Inside the base of a desk camera, this plate carries the turning joint and keeps the camera from tipping. Heights are from its underside; angles run from the front, anticlockwise from above.

- Weight: at least 55 g, within radius 39.
- A gear wheel must not turn on it under 0.088 N m. Its hub is 21 across and 1.6 long, with three keys 3 wide out to radius 12.3.
- The part above lies 6.1 up, over the wheel. A retaining disc fixed to it turns 0.35 below the plate, out to radius 14.5.
- A loose bearing ring, bore radius 23.7, skirt bore radius 25.7, sits 4.9 up.
- A lug on the part above sweeps radius 27.6 to 32.6, down to 4.2 up. It is 2.2 degrees wide at its tip and 0.9 more per mm above. Stop it 177.5 degrees either side of the back.
- The shell below: four 2 x 6 screws at radius 28.5, at 45, 130, 230 and 315 degrees, seats 1.9 below.
- A 1 mm circuit board at the back, radius 30.4 to 39.4, from 141 to 219 degrees, underside 1.0 up, screws at radius 33.6, at 147 and 213 degrees.
- A supply lead, 1.5 thick, plugs in under the board at radius 33.6, at 198 degrees, and runs straight in to the centre. Hold it 3.2 below at radius 17.5, where the shell's floor is 4.2 below.
- 100,000 yearly.

The weight settles the material. The space holds a plate of about 10 cm³: near 70 g in zinc, but only 11 g in ABS. Die casting also gives the bosses and the stop in one shot, and 2 mm screws form their own threads in 1.75 mm cored holes.

The plate is 1.8 mm thick in the middle and 2.5 mm outside the bearing ring's wall, with an upright rim for stiffness. That wall is 1.6 mm thick and ends 4.9 mm up. The wheel's hub drops into a keyed hole, so no screw is needed there.

Lug and stop share the 5 degrees that the travel leaves. As the lug widens upward, the stop narrows, from about 2.3 mm at the plate to 0.7 mm at its tip. At 30 mm radius the motor pushes it with 0.088 / 0.030 = 2.9 N. The rim is cut away at the back to make a bay for the board.

The model, in build123d:

```python
"""Deck. Its underside is at z = 6.7, and the front is toward -y. The dish is the shell below, the turntable the part above."""

import math
from build123d import *

BLEND = 0.5
DRAFT, SLIM_DRAFT, PIN_DRAFT = 1, 0.55, 0.6  # bosses and ribs; tall smooth walls; core pins
RUN = 0.2
SCREW_L = 6
PILOT_D = 1.6
ZINC_PILOT_D = 1.75
BOSS_D = 4.4
TIP_ROOM = 0.6
FORK_T = 1.2
FORK_PRONG = 1.4
FORK_DEEP = 2.4
SUPPLY_D = 1.5
BODY_R = 46
FOOT_R = 28.5
FOOT_ANGLES = (45, 130, 230, 315)
DISH_SEAT_Z = 3.3
DECK_SEAT_Z = 4.8
PORT_Z = 10.3
SOCKET_H = 3.2
INLET_T = 1
INLET_SCREW_R = 33.6
INLET_SCREW_ANGLE = 33
INLET_BOSS_Z, INLET_ARM, PLUG_NOTCH = 4.2, (3, 7, 1.2), (7.5, 25.8)  # width and inner radius of the room for the supply lead's plug
INLET_Z = PORT_Z - SOCKET_H / 2 - INLET_T
PAN_HALF_RANGE = 177.5
DECK_Z, DECK_T, DECK_R, DECK_RIM_T, DECK_RIM_Z, DECK_BAY = 6.7, 1.8, 38.4, 2.5, 11.5, (29.8, 42)
THRUST_T = 1.2
THRUST_WALL = (23.9, 25.5)
WHEEL_HUB_D = 21
WHEEL_KEY = (3, 12.3)
STOP_R, STOP_Z, LUG_TIP, LUG_GROWTH = (27.6, 32.6), (10.9, 12.5), 2.2, 0.9  # where lug and stop overlap; degrees at the lug's tip, and more for each mm
TABLE_Z = 12.8
INLET_SOCKET = (33.6, 198)  # radius and azimuth, under the board
DECK_FORK = (17.5, 3.5, 1.55)  # radius, height and depth; the dish's floor shuts it


def polar(r, azimuth):
    return (r * math.sin(math.radians(azimuth)), -r * math.cos(math.radians(azimuth)))


def lean(height, angle=SLIM_DRAFT):
    return abs(height) * math.tan(math.radians(angle))


def outline(points, plane=Plane.XZ):
    """A polygon; a third number rounds that corner."""
    with BuildSketch(plane) as sketch:
        with BuildLine():
            Polyline(*[point[:2] for point in points], close=True)
        make_face()
        for x, y, radius in (point for point in points if len(point) == 3):
            fillet(sketch.vertices().sort_by_distance((x, y))[0], radius)
    return sketch.sketch


def fan(r0, r1, a0, a1, z=0):
    """Part of an annulus between two azimuths."""
    with BuildSketch(Plane.XY.offset(z)) as sketch:
        with BuildLine():
            for r in (r0, r1):
                ThreePointArc(polar(r, a0), polar(r, (a0 + a1) / 2), polar(r, a1))
            for a in (a0, a1):
                Line(polar(r0, a), polar(r1, a))
        make_face()
    return sketch.sketch


def post(places, root, end, d, draft=DRAFT, mode=Mode.ADD, plane=Plane.XY):
    """Round bosses along z, d across at their free end and wider at the root."""
    radii = (d / 2 + lean(end - root, draft), d / 2)[:: 1 if end > root else -1]
    with Locations(*[plane.location * Pos(*at, (root + end) / 2) for at in places]):
        Cone(*radii, abs(end - root), mode=mode) if draft else Cylinder(d / 2, abs(end - root), mode=mode)


def pilot(places, mouth, end, plane=Plane.XY, mode=Mode.SUBTRACT, d=PILOT_D):
    """Drafted holes for the thread-forming screws, at their size half way down."""
    post(places, mouth, end, d - lean(end - mouth, PIN_DRAFT), PIN_DRAFT, mode, plane)


def rib(at, root, end, size, turn=0, draft=DRAFT, mode=Mode.ADD):
    """A drafted block along z, of that size at its free end."""
    grow, ends = 2 * lean(end - root, draft), []
    for z, more in ((root, grow), (end, 0)):
        with BuildSketch(Plane.XY.offset(z)) as section:
            with Locations(at):
                Rectangle(size[0] + more, size[1] + more, rotation=turn)
        ends.append(section.sketch)
    loft(ends, ruled=True, mode=mode)


def fork(at, root, held, gap, turn=0, prong=FORK_PRONG, deep=FORK_DEEP, draft=SLIM_DRAFT):
    """A lug along z with a wedge slot, which holds something gap wide at the height held."""
    floor = held - math.copysign(gap / 2 + 0.1, held - root)
    mouth = floor + math.copysign(deep, held - root)
    rib(at, root, mouth, (gap + 2 * prong, FORK_T), turn, draft)
    rib(at, mouth, floor, (gap, 2 * FORK_T), turn, 5, Mode.SUBTRACT)


FEET = [polar(FOOT_R, a) for a in FOOT_ANGLES]
INLET_SCREWS = [polar(INLET_SCREW_R, 180 + side * INLET_SCREW_ANGLE) for side in (-1, 1)]
DECK_TOP = DECK_Z + DECK_T
lug_arc = lambda z: LUG_TIP + LUG_GROWTH * (z - STOP_Z[0])
stop_arc = lambda z: 360 - 2 * PAN_HALF_RANGE - lug_arc(z)


def wheel_hub(z, more=0):
    with BuildSketch(Plane.XY.offset(z)) as hub:
        Circle((WHEEL_HUB_D + more) / 2)
        with PolarLocations(WHEEL_KEY[1] - 1.5, 3):
            Rectangle(3 + more, WHEEL_KEY[0] + more)
    return hub.sketch


def stop_tooth(azimuth, root, tip, arc):
    """Lug and stop share the few degrees that the pan leaves; each is widest at its root."""
    loft([fan(STOP_R[0] - more, STOP_R[1] + more, azimuth - arc(z) / 2, azimuth + arc(z) / 2, z) for z, more in ((root, lean(tip - root, 2)), (tip, 0))], ruled=True)


wall_top = TABLE_Z - THRUST_T
with BuildPart() as deck:
    # plate, seat of the thrust ring, and the rim that stiffens the dish
    revolve(outline([(0, DECK_Z), (DECK_R, DECK_Z), (DECK_R - 0.15, DECK_RIM_Z), (DECK_R - 2.3, DECK_RIM_Z), (DECK_R - 2.4, DECK_Z + DECK_RIM_T, BLEND),
                     (THRUST_WALL[1] + 0.06, DECK_Z + DECK_RIM_T, BLEND), (THRUST_WALL[1], wall_top), (THRUST_WALL[0], wall_top), (THRUST_WALL[0] - 0.08, DECK_TOP, BLEND),
                     (0, DECK_TOP)]), Axis.Z)
    rib((0, 0.6 - DECK_R), DECK_Z, DECK_Z + DECK_T, (7, 1.2))  # land where the gate is trimmed
    # bay for the inlet board, with the way in for its plug, two lugs for its screws and the fork for its lead
    loft([fan(DECK_BAY[0] - more, BODY_R, 180 - DECK_BAY[1] - 2 * more, 180 + DECK_BAY[1] + 2 * more, z) for z, more in ((DECK_Z, 0), (DECK_RIM_Z, 0.15))], ruled=True, mode=Mode.SUBTRACT)
    rib(polar(PLUG_NOTCH[1] + 3, INLET_SOCKET[1]), DECK_RIM_Z, DECK_Z, (PLUG_NOTCH[0], 6), INLET_SOCKET[1], 2, Mode.SUBTRACT)
    for boss_end, arm_end in ((INLET_Z, INLET_Z), (INLET_BOSS_Z, DECK_Z - INLET_ARM[2])):
        post(INLET_SCREWS, DECK_Z, boss_end, BOSS_D + 0.2 - 2 * lean(boss_end - DECK_Z, DRAFT))
        for a in (180 - INLET_SCREW_ANGLE, 180 + INLET_SCREW_ANGLE):
            rib(polar(INLET_SCREW_R - INLET_ARM[1] / 2, a), DECK_Z, arm_end, [size - 2 * lean(arm_end - DECK_Z, DRAFT) for size in INLET_ARM[:2]], a)
    pilot(INLET_SCREWS, INLET_Z, INLET_BOSS_Z, d=ZINC_PILOT_D)
    fork(polar(DECK_FORK[0], INLET_SOCKET[1]), DECK_Z + 0.5, DECK_FORK[1], SUPPLY_D, INLET_SOCKET[1], deep=DECK_FORK[2], draft=DRAFT)
    # bosses for the dish screws
    post(FEET, DECK_TOP, DECK_SEAT_Z, BOSS_D)
    post(FEET, DECK_TOP, STOP_Z[0] - 0.3, BOSS_D)
    for a in FOOT_ANGLES:
        rib(polar(THRUST_WALL[1] + 0.6, a), DECK_TOP, STOP_Z[0] - 0.3, (3, 2.2), a)
    pilot(FEET, DECK_SEAT_Z, DISH_SEAT_Z + SCREW_L + TIP_ROOM, d=ZINC_PILOT_D)
    stop_tooth(0, DECK_TOP, STOP_Z[1], stop_arc)  # pan stop, at the front
    extrude(wheel_hub(DECK_Z, RUN), DECK_T, mode=Mode.SUBTRACT)  # the pan wheel lies keyed in here, shut in by the turntable

result = deck.part
```
